This part joins two 3/8 in tubes end to end and carries a sealing ring and a nut at each end. Distances are from its middle, along the axis, and both ends are alike. The tubes are 9.525 mm OD (9.655 at most) and must stop at 6.0 mm. Each ring has a 32° included cone with a 10.5 mm nose that starts at 13.0 mm and is driven inward by up to 0.8 mm; it must come free again at a dry friction of 0.3. The nuts start at 8.0 mm with 9.0 mm of 9/16-20 UN thread, advance 1.7 mm and must touch nothing else.

Tightening brings up to 24 kN and 45 N·m, held with an inch spanner of 3/4 in or less. The fluid is at up to 96.5 bar, from -200 to +200 °C, and needs a 7 mm passage. We make 20,000 a year.

The ring's cone decides the mouth. To release at a friction of 0.3, its half angle needs a tangent above that; 40° included gives 0.36. At 11.6 mm across the rim and 14.5 mm from the middle, it meets the 10.5 mm nose at the given station and leaves 1.1 mm of cone ahead.

The ring tries to spread the mouth, so the male thread runs to 0.4 mm from the end and the nut's thread supports the wall. A 9.7 mm socket guides the tube to the stop, and a 7.1 mm bore leaves a shoulder for it.

I turn the body from cold-drawn 304 hexagon bar with a 515 MPa yield, tough in the cold. The 5/8 in flats stay as drawn and stand just proud of the thread. The hexagon is 6.6 mm thick, so the advanced nut stays 3.0 mm clear. A 2.0 mm neck lets the threading tool run out. Mouth, socket and thread of one end share a chucking.

The model, in OpenSCAD:

```openscad
// Body.

$fn = 96;

INCH = 25.4;
LENGTH = 46;  // over both nuts, finger tight
INSERTION = 17;  // nut's face to the tube stop
THREAD_D = 9 / 16 * INCH;
CHAMFER_ANGLE = 30;  // ends of hexagons and threads
BODY_AF = 5 / 8 * INCH;  // 5/8 in spanner
HEX_L = 6.6;
HEX_FACE_D = 15.6;
NECK_D = 12.6;
NECK_L = 2;
NECK_R = 0.8;
BODY_L = 29;
PILOT_L = 0.4;  // the pilot is short, so the nut's thread hoops the mouth
BORE_D = 7.1;
SOCKET_D = 9.7;  // takes 3/8 in OD tube to ASTM A269
MOUTH_D = 11.6;
MOUTH_ANGLE = 40;
eps = 0.01;

// Length of a cone from diameter d0 to d1 whose side lies at angle to the end face.
function rise(d0, d1, angle) = (d1 - d0) / 2 * tan(angle);

// Points of an arc about centre c, from angle a0 to a1.
function arc(c, r, a0, a1, steps = 16) =
    [for (i = [0:steps]) let (a = a0 + (a1 - a0) * i / steps) c + r * [cos(a), sin(a)]];

BODY_OVER_D = 1.2 * BODY_AF;
MOUTH_SLOPE = 90 - MOUTH_ANGLE / 2;
HALF = LENGTH / 2;
BODY_END = BODY_L / 2;
TUBE_STOP = HALF - INSERTION;
THREAD_FROM = HEX_L / 2 + NECK_L;
THREAD_TO = BODY_END - PILOT_L;
BODY_BEVEL = rise(HEX_FACE_D, BODY_OVER_D, CHAMFER_ANGLE);
THREAD_BEVEL = rise(NECK_D, THREAD_D, CHAMFER_ANGLE);
MOUTH_L = rise(SOCKET_D, MOUTH_D, MOUTH_SLOPE);

// Outline to revolve, from the middle of the body to one end.
module half_section() {
    fillet_x = NECK_D / 2 + NECK_R;
    polygon(concat(
        [
            [BORE_D / 2, 0],
            [BODY_OVER_D / 2, 0],
            [BODY_OVER_D / 2, HEX_L / 2 - BODY_BEVEL],
            [HEX_FACE_D / 2, HEX_L / 2]
        ],
        // neck
        arc([fillet_x, HEX_L / 2 + NECK_R], NECK_R, 270, 180),
        arc([fillet_x, THREAD_FROM - NECK_R * tan((90 - CHAMFER_ANGLE) / 2)],
            NECK_R, 180, 90 + CHAMFER_ANGLE),
        [
            // thread
            [THREAD_D / 2, THREAD_FROM + THREAD_BEVEL],
            [THREAD_D / 2, THREAD_TO - THREAD_BEVEL],
            // pilot
            [NECK_D / 2, THREAD_TO],
            [NECK_D / 2, BODY_END],
            // mouth
            [MOUTH_D / 2, BODY_END],
            [SOCKET_D / 2, BODY_END - MOUTH_L],
            // tube stop
            [SOCKET_D / 2, TUBE_STOP],
            [BORE_D / 2, TUBE_STOP]
        ]
    ));
}

module body() {
    intersection() {
        rotate_extrude() {
            half_section();
            mirror([0, 1]) half_section();
        }
        // spanner flats
        cylinder(d = BODY_AF / cos(30), h = BODY_L + 2 * eps, center = true, $fn = 6);
    }
}

body();
```
